Two ball bearings, 28 mm across, sit in an aluminium plate and stand 2 mm proud of its face. Their outer rings must be clamped against a screw's thrust of 1,020 N; the inner rings and a 16 mm shaft turn freely inside 22.9 mm. Around the shaft axis the plate has four M3 threads on a 41 mm circle, 25° above and below the horizontal on each side. Four more screws, on a 38 mm circle at 45°, lie on a carriage in front and must be reached through this part with a 3 mm key. The base's floor is 25 mm below the axis and the roof 22 mm above. In a crash, screw heads on the carriage come within 7.6 mm of the plate. 1,000 pieces are made a year.

The clamp must be stiff and thin, so I take C45 steel, turned from bar, with flats milled and the surface blackened.

It is 6 mm thick. A recess of 28.06 mm, 1.5 mm deep, centres it on the bearing. The rings stand 2 mm proud, so a 0.5 mm gap stays open to the plate and the screws' force goes into the rings. Four M3 at 0.8 Nm give about 4 × 0.8/(0.2 × 0.003) = 5.3 kN, five times the thrust.

The bore is 24 mm, so it presses on the outer ring only. A full 50 mm disc would touch the floor and cut into the roof, so it is flatted to 40 mm. The M3 holes lie near the horizontal, where the full width remains.

Countersunk heads keep the face flat. It ends 6.5 mm from the plate, about 1 mm short of the carriage's screw heads in a crash. Four 4.4 mm holes let the key through.

CAD program (build123d, mm):

```python
"""Bearing retainer. The shaft's axis is z, and y is up; z = 0 is the face toward the carriage, and z points to the plate."""

import math
from build123d import *

CLEAR = {3: 3.4, 4: 4.5, 5: 5.5}  # ISO 273 medium clearance holes
CSINK = {3: 6.8}  # countersinks for ISO 10642 heads
NUT_FLATS = 40
NUT_PCD = 38
FIXED = (12, 28, 8)  # 7001 angular contact bearing
FIXED_PROUD, RING_EDGE = 2, 0.3
RING_SHOULDER_D = 24
KEY_HOLE_D = 4.4  # lets a 3 mm key through to each of the four screws on the carriage
RETAINER_D, RETAINER_T, RETAINER_PLAY = 50, 6, 0.06
RETAINER_PCD = 41
RETAINER_ANGLE = 25
RETAINER_GAP = 0.5  # stays open when both bearings are 0.12 narrow
SIDES = (-1, 1)


def on_circle(diameter, angle, z=0):
    return diameter / 2 * math.cos(math.radians(angle)), z + diameter / 2 * math.sin(math.radians(angle))


def circle_of(diameter, first, z=0):
    """Four places on a circle about (0, z)."""
    return [on_circle(diameter, first + 90 * i, z) for i in range(4)]


def retainer_screws(z=0):
    return [on_circle(RETAINER_PCD, half + side * RETAINER_ANGLE, z) for half in (0, 180) for side in SIDES]


def outline(corners):
    """A polygon from corners (u, v) or (u, v, radius)."""
    with BuildSketch() as shape:
        with BuildLine():
            Polyline(*[c[:2] for c in corners], close=True)
        make_face()
        for u, v, radius in (c for c in corners if len(c) == 3):
            fillet(shape.vertices().sort_by_distance((u, v, 0))[0], radius)
    return shape.sketch


def turned(profile, axis=Axis.Z):
    """A body of revolution from (radius, place along the axis)."""
    with BuildPart() as body:
        section = Plane.XZ * outline(profile) if axis == Axis.Z else outline([(c[1], c[0], *c[2:]) for c in profile])
        revolve(section, axis)
    return body.part


def hole(d, depth, mouth=0, cone=None):
    """A hole down from z = 0. mouth: the diameter of its 90 degree chamfer; cone: the diameter of the drill whose point ends it."""
    top = [(mouth / 2, 0), (d / 2, (d - mouth) / 2)] if mouth else [(d / 2, 0)]
    return turned([(0, 0), *top, (d / 2, -depth), (0, -depth - 0.18 * (cone or 0))])


def flat(z, places, way=1):
    return [Location((x, y, z), (0 if way > 0 else 180, 0, 0)) for x, y in places]


def flatted(diameter, flats):
    with BuildSketch() as shape:
        Circle(diameter / 2)
        Rectangle(diameter + 2, flats, mode=Mode.INTERSECT)
    return shape.sketch


seat = FIXED[1] + RETAINER_PLAY
with BuildPart() as retainer:
    extrude(flatted(RETAINER_D, NUT_FLATS), RETAINER_T)
    with Locations((0, 0, RETAINER_T)):  # it centres on the bearing's outer ring
        add(hole(seat, FIXED_PROUD - RETAINER_GAP, seat + 2 * RING_EDGE), mode=Mode.SUBTRACT)
        add(hole(RING_SHOULDER_D, RETAINER_T), mode=Mode.SUBTRACT)
    with Locations(*flat(0, retainer_screws(), -1)):
        add(hole(CLEAR[3], RETAINER_T, CSINK[3]), mode=Mode.SUBTRACT)
    with Locations(*flat(0, circle_of(NUT_PCD, 45), -1)):
        add(hole(KEY_HOLE_D, RETAINER_T), mode=Mode.SUBTRACT)

result = retainer.part
```
